- Carries a gyro flywheel between two bearings and joins it to its motor. Speed 3,000 rpm.
- Datum: the wheel's mid-plane; plus is away from the motor.
- Wheel: 8.5 kg, web 10 mm thick, bore 30 mm, six M6 screws on a 52 mm circle, put in from the plus side.
- Bearings: 6004, 20 × 42 × 12. Their inner rings start at +38 and −36.5 and need shoulders on the wheel's side.
- The housing ends at +53.
- Coupling: 14 mm bore starting at −58, with an M5 clamp screw at −66. The motor's shaft ends at −77.
- Load: swinging the gyro tilts the wheel with 220 N m, or 2.5 kN at each bearing, reversing every turn. Motor torque peaks at 1.9 N m.
- Wheel and shaft are balanced together.
- One a year.

Bending governs, not torque. On the plus side the 2.5 kN acts 39 mm from the web: 98 N m. A 26 mm neck sees 98,000/1,726 = 57 MPa, reversing 50 times a second, which C45 stands without hardening. The same neck forms the bearing shoulders.

The wheel slides over a 30 mm pilot as long as its web is thick and is screwed against a flange, 70 mm across and 10 thick, on the motor side. Tilting adds at most 220/(3 × 0.026) = 2.8 kN to one screw.

Journals are 20.01 mm for a light press fit. They and the pilot are ground in one setting, because any offset between them becomes imbalance.

Beyond the second journal the shaft drops to 14 mm and ends at −75, 2 mm short of the motor's. A flat 14 mm long lies under the clamp screw, so its burr cannot jam the coupling. The plus end stops at +52, inside the housing.

CAD program (build123d, mm):

```python
"""Spin shaft."""

from functools import cache
from math import cos, radians, sin
from build123d import *

SLIP = 0.04


def polar(r, angle, centre=(0, 0)):
    return centre[0] + r * cos(radians(angle)), centre[1] + r * sin(radians(angle))


def ring_of(r, count, start=0):
    return [polar(r, start + 360 * k / count) for k in range(count)]


WHEEL_WEB = 10
WHEEL_PILOT = 30
WHEEL_SCREWS = ring_of(26, 6)
MAIN_BEARING = (20, 42, 12)
FLOAT_IN = 1.5
CHEEK_Y = 38
MOTOR_SHAFT = 14
SHAFT_FLAT = 6
SHAFT_END = 75


def rod(d, z0, z1, mode=Mode.ADD):
    with Locations((0, 0, (z0 + z1) / 2)):
        Cylinder(d / 2, abs(z1 - z0), mode=mode)


def bore(d, z0, z1, points=((0, 0),)):
    with Locations(*points):
        rod(d, z0, z1, Mode.SUBTRACT)


def block(x0, x1, y0, y1, z0, z1, mode=Mode.ADD, r=0):
    """A box between two corners; r rounds its upright edges."""
    with BuildSketch(Plane.XY.offset(min(z0, z1))) as plan:
        with Locations(((x0 + x1) / 2, (y0 + y1) / 2)):
            RectangleRounded(abs(x1 - x0), abs(y1 - y0), r) if r else Rectangle(abs(x1 - x0), abs(y1 - y0))
    extrude(plan.sketch, abs(z1 - z0), mode=mode)


def turned(points, mode=Mode.ADD):
    """Revolves (r, z) about Z; a third number chamfers that corner."""
    out = []
    for before, here, after in zip([points[-1], *points], points, [*points[1:], points[0]]):
        corner = Vector(here[:2])
        out += [corner + (Vector(n[:2]) - corner).normalized() * here[2] for n in (before, after)] if len(here) > 2 else [corner]
    revolve(Face(Wire.make_polygon([(p.X, 0, p.Y) for p in out])), Axis.Z, mode=mode)


JOURNAL = MAIN_BEARING[0] + 0.01  # k5
SHAFT_END_D, SHAFT_FLANGE, SHOULDER_D, FLAT_L = MOTOR_SHAFT - 0.02, (70, 10), 26, 14


@cache
def make_spin_shaft():
    with BuildPart() as p:
        web, out, j, pilot = WHEEL_WEB / 2, CHEEK_Y + MAIN_BEARING[2], JOURNAL / 2, (WHEEL_PILOT - SLIP) / 2
        neck, flange, back = SHOULDER_D / 2, SHAFT_FLANGE[0] / 2, -web - SHAFT_FLANGE[1]
        turned([(0, out + 2), (7.5, out + 2, 1), (7.5, out), (j, out, 0.6), (j, CHEEK_Y), (neck, CHEEK_Y, 0.3), (neck, web), (pilot, web, 0.6), (pilot, -web), (flange, -web, 0.5),
                (flange, back, 0.5), (neck, back), (neck, FLOAT_IN - CHEEK_Y, 0.3), (j, FLOAT_IN - CHEEK_Y), (j, FLOAT_IN - out, 0.6), (SHAFT_END_D / 2, FLOAT_IN - out),
                (SHAFT_END_D / 2, -SHAFT_END, 0.6), (0, -SHAFT_END)])
        bore(6, -web, back, WHEEL_SCREWS)
        block(-10, 10, SHAFT_FLAT, 10, -SHAFT_END, FLAT_L - SHAFT_END, Mode.SUBTRACT)
    return p.part


result = make_spin_shaft()
```
